This is the fixed ring of the crossed roller bearing in a robot joint, and also the joint's mounting flange. Measure from its front face, and angles from one of the arm's screws. The arm has a 170 mm register and twelve M6 screws on a 158 circle, which pass right through. Forty-two rollers, 9 across and 8.7 long with 0.3 chamfers, run on a 133 circle at 18.5. The inner ring is 132 outside and in one piece, so plan how the rollers get in. A 146 × 7 lip seal sits in the front. At 29 a gear flange is clamped on and sealed. Its thin diaphragm must stay free inside 138 mm. Six M4 screws (45°, then every 60°) and two 4 mm dowels (75° and 255°) hold it, all on the 158 circle. Worst torque is 1,400 N m. The joint gets hosed down, and the track must be regreased in service. We need 400 a year.

With a whole inner ring the rollers must enter from outside. A roller measures 12.1 mm corner to corner, so I bore a 14 mm radial hole at 135°, midway between two mounting screws. A 4 mm hole, 20.5 deep from the rear, crosses it for the pin of a closing plug.

The ring is turned from 100Cr6 and drilled soft. Then the 90° track is induction hardened and ground, with a relief at its apex for the wheel. An M5 port at 195° leads through a 1.4 mm hole into that relief, so fresh grease reaches the rollers.

At 1,400 N m each M6 screw carries 1,400 / (12 × 0.079) = 1,480 N. Their 6.6 holes leave 2.7 mm to the rim. The M4 threads are blind, 10 deep, so no water gets in by them. On the rear face an O-ring groove lies inside all the holes, and a 138 recess, 2 deep, keeps the ring off the diaphragm.

CAD program (FreeCAD, mm):

```python
"""Outer ring. Its front face lies at z = 25, and z runs toward the rear: take 25 off any z to get the brief's measure."""

import math
import FreeCAD as App
import Part
from FreeCAD import Vector

RING_D = 170
NECK_D = 132
Z_RING = 25
Z_BRIM = 54
EDGE = 0.5
SEAM = 0.3
FIXED_PCD, FIXED_HOLE = 158, 6.6  # for the arm's screws: 12 x M6 on 158


def spaced(count, first=0.0):
    return [first + k * 360 / count for k in range(count)]


FIXED_ANGLES = spaced(12)
HOUSING_SCREWS = spaced(6, 45)
GEAR_DOWELS = spaced(2, 75)
PITCH = {2.5: 0.45, 3: 0.5, 4: 0.7, 5: 0.8, 6: 1.0}
RUN_OUT = 2  # pitches of drilled hole below a blind thread
HOUSING_TAP = 10
DOWEL_D = 4
DOWEL_L = 20
GEAR_DOWEL_DEPTH = 7
PLUG_PIN_DEPTH = DOWEL_L + 0.5
GROOVE_W = 2.2
GROOVE_H = 1.1
BRIM_SEAL_D = 142
BRIM_BORE = 138
ROLLER_PCD = 133
ROLLER_D = 9
Z_ROLLERS = 43.5
TRACK = (ROLLER_D + 0.01) / math.sqrt(2)  # half the diagonal of the square between the two V tracks
TRACK_RELIEF_W, TRACK_RELIEF = 1.5, 0.3
RING_BORE = 134
PLUG_D = 14
PLUG_ANGLE = 135
PORT_ANGLE, PORT_THREAD, PORT_TAP, PORT_D = 195, 5, 7, 1.4  # the grease port, which opens into the track's relief
OUTPUT_SEAL = (132, 146, 7)


def groove(d, floor, z, width):
    return [(d, z), (floor, z), (floor, z + width), (d, z + width)]


def v_track(d, way):
    """A 90 degree roller track in a face of diameter d, with a grinding relief; way is +1 in the outer ring."""
    apex = ROLLER_PCD + way * 2 * TRACK
    half, land = abs(apex - d) / 2, TRACK_RELIEF_W / 2
    relief = groove(apex - way * 2 * land, apex + way * 2 * TRACK_RELIEF, Z_ROLLERS - land, TRACK_RELIEF_W)
    return [(d, Z_ROLLERS - half), *relief, (d, Z_ROLLERS + half)]


def plain(d, z0, z1, edge=SEAM):
    return [(d, z0, edge), (d, z1, edge)]


OUTER_RING = (plain(RING_D, Z_RING, Z_BRIM, EDGE),
              [(OUTPUT_SEAL[1], Z_RING, SEAM), (OUTPUT_SEAL[1], Z_RING + OUTPUT_SEAL[2]),
               (RING_BORE, Z_RING + OUTPUT_SEAL[2], SEAM), *v_track(RING_BORE, 1), (RING_BORE, Z_BRIM - 2),
               (BRIM_BORE, Z_BRIM - 2), (BRIM_BORE, Z_BRIM, SEAM)])


def polar(r, angle):
    return r * math.cos(math.radians(angle)), r * math.sin(math.radians(angle))


def on_circle(pcd, angles):
    return [polar(pcd / 2, a) for a in angles]


def half_section(outside, inside):
    """The face that a turned piece is revolved from; a corner's third number is its chamfer."""
    corners = [*outside, *reversed(inside)]
    points = [Vector(d / 2, 0, z) for d, z, *_ in corners]
    outline = []
    for k, (corner, p) in enumerate(zip(corners, points)):
        if len(corner) == 3:
            for q in (points[k - 1], points[(k + 1) % len(points)]):
                outline.append(p + (q - p).normalize() * corner[2])
        else:
            outline.append(p)
    return Part.Face(Part.makePolygon(outline + outline[:1]))


def holes(d, pcd, angles, z0, z1):
    """A pattern of axial holes."""
    return [Part.makeCylinder(d / 2, z1 - z0, Vector(x, y, z0)) for x, y in on_circle(pcd, angles)]


def tapped(d, pcd, angles, z, depth):
    """Blind threads forward from the face at z, with the tap drill's run-out."""
    return (holes(d, pcd, angles, z - depth, z)
            + holes(d - PITCH[d], pcd, angles, z - depth - RUN_OUT * PITCH[d], z))


def reamed(d, pcd, angles, z, depth):
    """Blind dowel holes forward from the face at z, with the drill's run-out."""
    return (holes(d, pcd, angles, z - depth, z)
            + holes(d - 0.2, pcd, angles, z - depth - EDGE, z))


def radial(d, angle, depth):
    """A hole toward the axis, its depth taken from the ring's outside at the height of the rollers."""
    start = Vector(*polar(RING_D / 2 + 1, angle), Z_ROLLERS)
    return Part.makeCylinder(d / 2, depth + 1, start, Vector(*polar(-1, angle), 0))


ring = half_section(*OUTER_RING).revolve(Vector(0, 0, 0), Vector(0, 0, 1), 360)

cuts = holes(FIXED_HOLE, FIXED_PCD, FIXED_ANGLES, Z_RING, Z_BRIM)
cuts += [Part.makeCone(FIXED_HOLE / 2 + SEAM, FIXED_HOLE / 2, SEAM, Vector(x, y, Z_RING))
         for x, y in on_circle(FIXED_PCD, FIXED_ANGLES)]
cuts += tapped(4, FIXED_PCD, HOUSING_SCREWS, Z_BRIM, HOUSING_TAP)
cuts += reamed(DOWEL_D, FIXED_PCD, GEAR_DOWELS, Z_BRIM, GEAR_DOWEL_DEPTH)
cuts += reamed(DOWEL_D, FIXED_PCD, [PLUG_ANGLE], Z_BRIM, PLUG_PIN_DEPTH)

groove_base = Vector(0, 0, Z_BRIM - GROOVE_H)
cuts.append(Part.makeCylinder(BRIM_SEAL_D / 2 + GROOVE_W, GROOVE_H, groove_base).cut(
    Part.makeCylinder(BRIM_SEAL_D / 2, GROOVE_H, groove_base)))

cuts.append(radial(PLUG_D, PLUG_ANGLE, (RING_D - NECK_D) / 2))
port = PITCH[PORT_THREAD]
for d, depth in ((PORT_THREAD, PORT_TAP), (PORT_THREAD - port, PORT_TAP + RUN_OUT * port), (PORT_D, (RING_D - ROLLER_PCD) / 2)):
    cuts.append(radial(d, PORT_ANGLE, depth))

for tool in cuts:
    ring = ring.cut(tool)

result = ring
Part.show(result)
```
